Eight of these hold the two aluminium end caps on an air cylinder's barrel. The machine's mounting bracket also bolts to them, so each must offer an M6 thread at its outer end. Sizes run from the screw's seat in the cap.

- Cap hole: 8 mm wide for the first 12 mm, then 6.6 mm.
- Barrel face at 26 mm depth; M6 thread beyond it, 15 mm deep, in aluminium.
- Bracket face: 8 mm above the seat, flush with the screw.
- Cap sides: 5 mm from the screw's axis on two sides, recess walls 7 mm away on the others.
- Clamp force about 4.2 kN from 5 N m; a hard landing adds about 1.1 kN.
- Cap yield about 240 MPa.
- Driven by a 6 mm hexagon key.
- 16,000 a year.

Sixteen thousand a year pays for heading tools, so the head and socket are upset and the thread is rolled. Only the M6 hole in the head is drilled and tapped. Boron steel 23MnB4 hardens to class 8.8, and zinc protects it.

The head is 9.6 mm across, 0.2 mm inside the cap's sides, and 8 mm high to finish flush. It bears on 22 mm² round the 8 mm hole, so 4.2 kN presses the cap with about 190 MPa. A hard landing could bring 240 MPa, its yield: to be tested.

The female thread runs 13 mm down, past the head, so the screw needs a thick neck there: 7.6 mm, leaving 0.8 mm round the thread. The clamp force stresses that ring to about 245 MPa, against a yield of 640. The socket takes the top 4 mm and leaves 9 mm of thread for the bracket. At 38 mm under the head, the screw reaches 12 mm into the barrel.

CAD program (CadQuery, mm):

```python
"""Cap screw."""

from math import cos, radians, tan
import cadquery as cq

M6 = 6
M6_PITCH = 1
M6_CORE = 5
LEAD = 0.5
DRILL_POINT = 140
RECESS_DEPTH = 8
HEAD_D, HEAD_H = 9.6, RECESS_DEPTH
NECK_D, NECK_L, NECK_CONE_L = 7.6, 9.5, 2.5
SHANK_D, SCREW_L, SCREW_THREAD_L = M6 - 0.65 * M6_PITCH, 38, 15
SOCKET_AF, SOCKET_DEPTH = 6.1, 4  # for a 6 key
HEAD_TAP_DEPTH, HEAD_DRILL_DEPTH = 13, 15  # M6 end mounting thread


def point_length(d):
    """Height of a drill's cone."""
    return d / 2 / tan(radians(DRILL_POINT / 2))


def section(points):
    """A half section from (radius, height) corners, to revolve about Z."""
    return cq.Workplane("XZ").polyline(points).close()


def drilling(d, depth):
    """A drilled hole with its point, from z = 0 down."""
    half = section([(0, 0), (0, -depth - point_length(d)), (d / 2, -depth), (d / 2, 0)])
    return half.revolve(360, (0, 0), (0, 1))


screw = (
    section([
        (0, HEAD_H),
        (HEAD_D / 2, HEAD_H),
        (HEAD_D / 2, 0),
        (NECK_D / 2, 0),
        (NECK_D / 2, -NECK_L),
        (SHANK_D / 2, -NECK_L - NECK_CONE_L),
        (SHANK_D / 2, -SCREW_L + SCREW_THREAD_L),
        (M6 / 2, -SCREW_L + SCREW_THREAD_L),
        (M6 / 2, -SCREW_L),
        (0, -SCREW_L),
    ])
    .revolve(360, (0, 0), (0, 1))
    .faces(">Z").edges().fillet(LEAD)
    .faces("<Z").edges().chamfer(LEAD)
)

head_top = cq.Workplane("XY", origin=(0, 0, HEAD_H))
socket = head_top.polygon(6, SOCKET_AF / cos(radians(30))).extrude(-SOCKET_DEPTH)
tapping = head_top.circle(M6 / 2).extrude(-HEAD_TAP_DEPTH)

result = (
    screw.cut(socket)
    .cut(drilling(M6_CORE, HEAD_DRILL_DEPTH).translate((0, 0, HEAD_H)))
    .cut(tapping)
)
```
